A camera head of about 8 kg rests on this bridge between two tilting arms. The arms' inner faces are 196 mm apart; each takes two M5 screws, 38 mm either side of the middle and 6.35 mm below the head's flat underside. The head is fixed from below by four M6 screws, 72 mm to each side and 36 mm fore and aft of the middle. Two M4 button heads, 7.6 mm wide, stand 2.2 mm out of its underside, 50 mm to each side and 24 mm aft of the middle. The tilt axis lies 87 mm below the head, and the motor has to lift whatever sits above it. Under the head the pedestal leaves 16 mm free as the head nods. Knocks treble the weight. It is used outdoors, and 100 are made a year.

The head's own housing is stiff, so the bridge only has to pass load from four screws to two arms, 26 mm further out. Trebled, the head weighs about 235 N. Each end takes 118 N, a bending moment of 3 N m, which is little for a plate.

The thickness comes from the arm screws. An M5 thread in the edge needs metal all round, and 12.7 mm plate leaves 3.9 mm above and below it. It also keeps 3 mm clear of the pedestal.

I laser-cut the blank from 6061, 198 x 108 mm, with an oval window of 150 x 88 mm. The window removes 0.36 kg from above the tilt axis and leaves the corners solid, where the screws are. It also clears the two M4 heads under the camera head, by nearly 4 mm; on a solid plate the head would not sit flat. The narrowest strips are 10 mm wide, at the middle, where even the full 3 N m would make only 6 MPa.

The mill then squares the ends and brings the length to 196 mm, less 0.05 to 0.15 mm, because a laser's edge in plate this thick slants, and the bridge must go between the arms and clamp flat against them. It sinks the four M6 heads from below, and the ends are tapped 10 mm deep.

The model, in CadQuery:

```python
"""Saddle. Its top is at z = 0, against the head's underside; y runs back from the head's face, so the bridge's middle is at y = 146."""

import cadquery as cq

T127 = 12.7
PITCH = {3: 0.5, 4: 0.7, 5: 0.8, 6: 1, 8: 1.25}
TAP_DRILL = {3: 2.5, 4: 3.3, 5: 4.2, 6: 5, 8: 6.8}
CLEAR = {3: 3.4, 4: 4.5, 5: 5.5, 6: 6.6, 8: 9}
SINK = {3: (6.5, 3.3), 4: (8, 4.4), 5: (10, 5.4), 6: (11, 6.8)}  # counterbores for cap screws
ARM_X = 98
ARM_YS = (92, 200)
SADDLE_SCREWS = (72, (110, 182))
ARM_SCREW_YS = (108, 184)
SADDLE_WINDOW = (150, 88)
MIDDLE = (0, sum(ARM_YS) / 2, -T127 / 2)


def tapped(body, face, points, size, depth):
    """Blind threads into a face, with the drill three pitches deeper."""
    for diameter, deep in ((size, depth), (TAP_DRILL[size], depth + 3 * PITCH[size])):
        body = body.faces(face).workplane(origin=MIDDLE).pushPoints(points).hole(diameter, deep)
    return body


saddle = (
    cq.Workplane("XY", origin=(0, sum(ARM_YS) / 2, -T127))
    .rect(2 * ARM_X, ARM_YS[1] - ARM_YS[0])
    .ellipse(SADDLE_WINDOW[0] / 2, SADDLE_WINDOW[1] / 2)
    .extrude(T127)
    .faces("<Z")
    .workplane(origin=MIDDLE)
    .rarray(2 * SADDLE_SCREWS[0], SADDLE_SCREWS[1][1] - SADDLE_SCREWS[1][0], 2, 2)
    .cboreHole(CLEAR[6], *SINK[6])
)

arm_screws = [(y - MIDDLE[1], 0) for y in ARM_SCREW_YS]
for side in ("<X", ">X"):
    saddle = tapped(saddle, side, arm_screws, 5, 10)

result = saddle
```
